We need the left lower longeron of a welded frame for a 410 kg rail sprayer, 40 a year. Datum: mid-length, on its axis, y to the rear, z up. Left is as seen from the front, so the outer side faces −x.

- End plates stand across its ends; their inner faces are 1,580 apart.
- Four uprights stand on top at y ±235 and ±570. Cross members butt against the inner side at −540, −235, 235 and 470.
- Underneath, 40 wide pads are welded on. Wheel bearing pads sit at ±450, with M12 bolts 52.5 either side whose tips rise 5.5 mm above the pad. Pads for a cross shaft's bearings sit at −680 and 600, with M6 threads 25 either side.
- A battery tray hooks over the outer side, held by two 4.8 tapping screws at ±65, mid-height.

Each wheel bearing pushes up with at most 1,210 N, or else the shaft's at −680 with 920 N. The mist is corrosive.

The sill is a beam between uprights. The worst spot between them is a wheel bearing at 450 between the uprights at 235 and 570: 1,210 N × 215 × 120 / 335 = 93 N m. A 40 × 40 × 2 square tube in S235, less a bolt hole, has about 2,650 mm³, so the stress is about 35 MPa. The overhang to the shaft's bearing at −680 sees 920 N × 110 mm = 101 N m, about 30 MPa on the full section. The tube matches the 40 mm pads, gives flat faces for every weld, and its 2 mm wall still holds a tapping screw.

It is sawn to 1,580 and drilled in a jig. Four 14 mm holes in the lower wall let the M12 tips in. Four 8 mm holes over the M6 threads vent the tube. Two 3.8 mm pilots in the outer wall take the tray's screws. All holes go through one wall only, so the top stays closed. Once welded, the frame is painted against the mist.

CAD program (build123d, mm):

```python
"""Left sill."""

from build123d import *

BASE_L = 1600
SHELL_T = 2
HALF_L = BASE_L / 2
AXLE_Y = 450
BLOCK_BOLTS = 105
TUBE, TUBE_WALL, TUBE_R = 40, 2, 4
PLATE_T = 8
SILL_END = HALF_L - SHELL_T - PLATE_T
LIFT_Y = (-680, 600)
HALF_BLOCK_SCREWS = 50
KEEPER_SCREWS = 130
PILOT = {4.2: 3.3, 4.8: 3.8}  # for tapping screws
X, Y, Z = Vector(1, 0, 0), Vector(0, 1, 0), Vector(0, 0, 1)
BOTH, CUT, ON_BASE = (-1, 1), Mode.SUBTRACT, (Align.CENTER, Align.CENTER, Align.MIN)


def facing(origin, way, x_dir=None):
    """A place whose z axis points along way."""
    way = Vector(way).normalized()
    return Plane(origin, x_dir=x_dir or (X if abs(way.X) < 0.5 else Y), z_dir=way).location


def boss(d, length, *starts, way=Z, mode=Mode.ADD):
    """A cylinder from each start, along way."""
    with Locations(*(facing(p, way) for p in starts or [(0, 0, 0)])):
        Cylinder(d / 2, length, align=ON_BASE, mode=mode)


def holes(d, depth, *starts, way=Z):
    boss(d, depth, *starts, way=way, mode=CUT)


def slab(w, h, r, plane=Plane.XY, at=(0, 0)):
    """A rectangle with round corners on a plane."""
    with BuildSketch(plane) as sketch:
        with Locations(at):
            RectangleRounded(w, h, r)
    return sketch.sketch


def square_tube(length, plane, side=TUBE, wall=TUBE_WALL, r=TUBE_R):
    extrude(slab(side, side, r, plane), amount=length / 2, both=True)
    extrude(slab(side - 2 * wall, side - 2 * wall, r - wall, plane), amount=length / 2, both=True, mode=CUT)


def sill(side):
    """Holes underneath clear the bolts' tips and vent the tube."""
    square_tube(2 * SILL_END, Plane.XZ)
    holes(14, TUBE_WALL, *((0, s * AXLE_Y + k * BLOCK_BOLTS / 2, -TUBE / 2) for s in BOTH for k in BOTH))
    holes(8, TUBE_WALL, *((0, y + k * HALF_BLOCK_SCREWS / 2, -TUBE / 2) for y in LIFT_Y for k in BOTH))
    holes(PILOT[4.8], TUBE_WALL, *((side * TUBE / 2, s * KEEPER_SCREWS / 2, 0) for s in BOTH), way=X * -side)


with BuildPart() as part:
    sill(-1)

result = part.part
```
